Four legs carry a 78 kg drone on two skids. Design the leg itself.

Measure along its axis from the skid's centreline. The lower fitting has a 25.1 mm bore with its floor at 14 mm and its mouth at 45, and an M3 bolt crosses it at 37 mm. A clamp with a 25.1 mm bore holds the leg at 407 mm. The upper socket, also 25.1 mm, has its floor at 633.8 mm. The leg leans 19.5° from upright, and the bolt lies in the plane of that lean.

A level 3 g landing pushes up at the foot with 574 N, 135 mm outboard of the clamp's lower edge. Tail first, a rear leg may take 2.0 kN, though skid and fittings share some of the bending. Outdoors, 400 a year.

Bending under the clamp governs. In a level landing it is 574 × 0.135 = 77 N m. A 25 x 1.2 mm tube has a section modulus of 509 mm³ and sees 152 MPa, against about 500 for 7075-T6.

Tail first is the open question. With 2.0 kN and no help from the skid, the stress would be about 550 MPa with the push along the tube, over yield. The fittings share that bending to a degree only a drop test can show. If they share too little, the wall must grow.

The tube is 619.8 mm long and stands on both floors, so upward landing loads do not rely on the clamps' grip. One 3.4 mm hole, 23 mm from the lower end, takes the bolt that keeps the leg in its fitting.

It is sawn, faced, drilled in a jig and anodised. Both ends have a 0.4 mm outer chamfer to enter the bores.

The model, in FreeCAD:

```python
"""Strut, along x from its lower end, which stands 14 mm up the leg's axis from the skid's centreline."""

import math
import FreeCAD as App
import Part
from FreeCAD import Vector

M3_CLEAR = 3.4
LEAD_IN = 0.4
ARM_Z = 653
PLATE_T = 2
HUB_GAP = 48
LOWER_TOP = ARM_Z - HUB_GAP / 2
HUB_BOTTOM = LOWER_TOP - PLATE_T
LEG_D = 25
STRUT_WALL = 1.2
SPLAY = 19.5
PAD_D = 46
SKID_Z = PAD_D / 2
TEE_FLOOR = 14
TEE_BOLT = 37
LEG_FLOOR = 7
STRUT_L = (HUB_BOTTOM - SKID_Z) / math.cos(math.radians(SPLAY)) - LEG_FLOOR - TEE_FLOOR


def tube(d, wall, length):
    """A length of tube along x."""
    stock = Part.makeCylinder(d / 2, length).cut(Part.makeCylinder(d / 2 - wall, length))
    # z turns to x, and the seam to +y
    stock.Placement = App.Placement(Vector(0, 0, 0), App.Rotation(Vector(1, 1, 1), 120))
    return stock


STRUT_HOLE = TEE_BOLT - TEE_FLOOR

strut = tube(LEG_D, STRUT_WALL, STRUT_L)
outer_rims = [
    e for e in strut.Edges
    if isinstance(e.Curve, Part.Circle) and e.Curve.Radius > (LEG_D - STRUT_WALL) / 2
]
strut = strut.makeChamfer(LEAD_IN, outer_rims)
strut = strut.cut(Part.makeCylinder(M3_CLEAR / 2, 2 * LEG_D, Vector(STRUT_HOLE, 0, -LEG_D)))

result = strut
Part.show(result)
```
